- Job: the bottom of a welded machine cabinet. It ties the walls together and carries a glue pot in the open middle bay.
- Datum: x from the cabinet's middle, y back from its front face, z up from the ground.
- Upper face at z = 170.
- Welded neighbours: side skins, inner faces at x = ±673.5; rear wall, inner face at y = 917; front panels of the two pedestals, inner face at y = 1.5; the bay's two side walls, of 1.5 mm sheet, which stand on the floor from y = 1.5 to 917, with their bay faces at x = −510 and 430. The skins' inside corners have a 1.5 mm radius.
- The bay runs from x = −510 to 430. Its front must be closed from the floor down to z = 110, flush with the pedestals at y = 0.
- Base beams directly beneath: across at y = 90 and 805, lengthwise at x = −510, −40 and 430.
- A removable pot tray takes four M5 screws at x = −220 and 195, y = 42 and 410, driven from above.
- Load: full pot, 220 N, near x = −22, y = 172.
- Indoors, glue drips. 200 a year.

The pot stands almost over the middle base beam, so the floor needs little strength of its own. Its work is to tie the walls together. Sheet steel of 1.5 mm does that and welds well to skins of similar gauge. Laser cutting and one fold need no special tool at 200 a year.

The blank fills the space between the skins, 1,347 mm wide. Its front corners are cut off by 2 mm to clear the inside radius of the folded skins.

The closed front of the bay is a skirt folded down from the same sheet, 940 mm wide, to z = 110. This saves a separate strip and its weld, and stiffens the free edge. A notch 1.5 mm wide at each end, reaching back to y = 4, frees the ends of the bend.

In 1.5 mm of steel an M5 thread would have fewer than two turns. The four tray holes are therefore 6.4 mm, for self-clinching nuts pressed in from below before welding.

The part in build123d (millimetres):

```python
"""Floor."""

from build123d import *

T = 1.5  # cabinet sheet, and its inner bend radius
BEND = 2 * T  # what a square bend takes from each outer face
RELIEF = 1  # a bend relief reaches so far past the bend
CLINCH_HOLE = {3: 4.2, 4: 5.4, 5: 6.4}
HALF, DEPTH = 675, 920
SKIRT_Z = 110
FLOOR_Z = 170
LEFT, RIGHT = -1, 1
BAY = {LEFT: -510, RIGHT: 430}
MID_X, BAY_W = (BAY[LEFT] + BAY[RIGHT]) / 2, BAY[RIGHT] - BAY[LEFT]
BACK_Y = DEPTH - 2 * T  # inner face of the rear wall
TRAY_X, TRAY_Y, TRAY_EDGE = (-250, 225), (12, 440), 30
CUT = Mode.SUBTRACT
UPWARD = (Align.CENTER, Align.CENTER, Align.MIN)
SIDE = Plane.YZ  # y and z, offset to the right
CENTRE = [(0, 0)]


def about(size, middle=0):
    return (middle - size / 2, middle + size / 2)


def block(xs, ys, zs, mode=Mode.ADD):
    """A box between two values of x, y and z."""
    with Locations((min(xs), min(ys), min(zs))):
        Box(*(abs(b - a) for a, b in (xs, ys, zs)), align=Align.MIN, mode=mode)


def rod(d, span, plane=Plane.XY, spots=CENTRE, mode=Mode.ADD):
    """Cylinders at the spots of a plane, between two offsets from it."""
    with Locations(*[plane.location * Pos(x, y, min(span)) for x, y in spots]):
        Cylinder(d / 2, abs(span[1] - span[0]), align=UPWARD, mode=mode)


def holes(d, span, plane=Plane.XY, spots=CENTRE):
    rod(d, span, plane, spots, CUT)


def prism(sketch, span, plane=Plane.XY, mode=Mode.ADD):
    extrude(plane.offset(min(span)) * sketch, amount=abs(span[1] - span[0]), dir=plane.z_dir, mode=mode)


def outline(points, radius=0):
    with BuildSketch() as sketch:
        Polygon(*points, align=None)
        if radius:
            fillet(sketch.vertices(), radius)
    return sketch.sketch


def bent(points, t=T, r=T):
    """The section of a sheet that is bent along this middle line, with the inner radius r."""
    line = [Vector(p) for p in points]
    ways = [(b - a).normalized() for a, b in zip(line, line[1:])]
    normals = [Vector(-w.Y, w.X) for w in ways]
    mitres = [normals[0], *[(m + n) / (1 + m.dot(n)) for m, n in zip(normals, normals[1:])], normals[-1]]
    faces = {side: [p + m * (side * t / 2) for p, m in zip(line, mitres)] for side in (1, -1)}
    with BuildSketch() as sketch:
        with BuildLine():
            for side, face in faces.items():
                FilletPolyline(*face, radius=[r if side * a.cross(b).Z > 0 else r + t for a, b in zip(ways, ways[1:])])
            for end in (0, -1):
                Line(faces[1][end], faces[-1][end])
        make_face()
    return sketch.sketch


TRAY_SCREWS = [(x, y) for x in (TRAY_X[0] + TRAY_EDGE, TRAY_X[1] - TRAY_EDGE) for y in (TRAY_Y[0] + TRAY_EDGE, TRAY_Y[1] - TRAY_EDGE)]

z, edge = FLOOR_Z - T / 2, HALF - T
with BuildPart() as floor:
    prism(outline([(-edge + 2, T), (edge - 2, T), (edge, T + 2), (edge, BACK_Y), (-edge, BACK_Y), (-edge, T + 2)]), about(T, z))
    block(about(BAY_W + 2 * T, MID_X), (0, BEND + RELIEF), about(T, z), CUT)
    prism(bent([(3 * BEND, z), (T / 2, z), (T / 2, SKIRT_Z)]), about(BAY_W, MID_X), SIDE)
    holes(CLINCH_HOLE[5], about(T, z), spots=TRAY_SCREWS)

result = floor.part
```
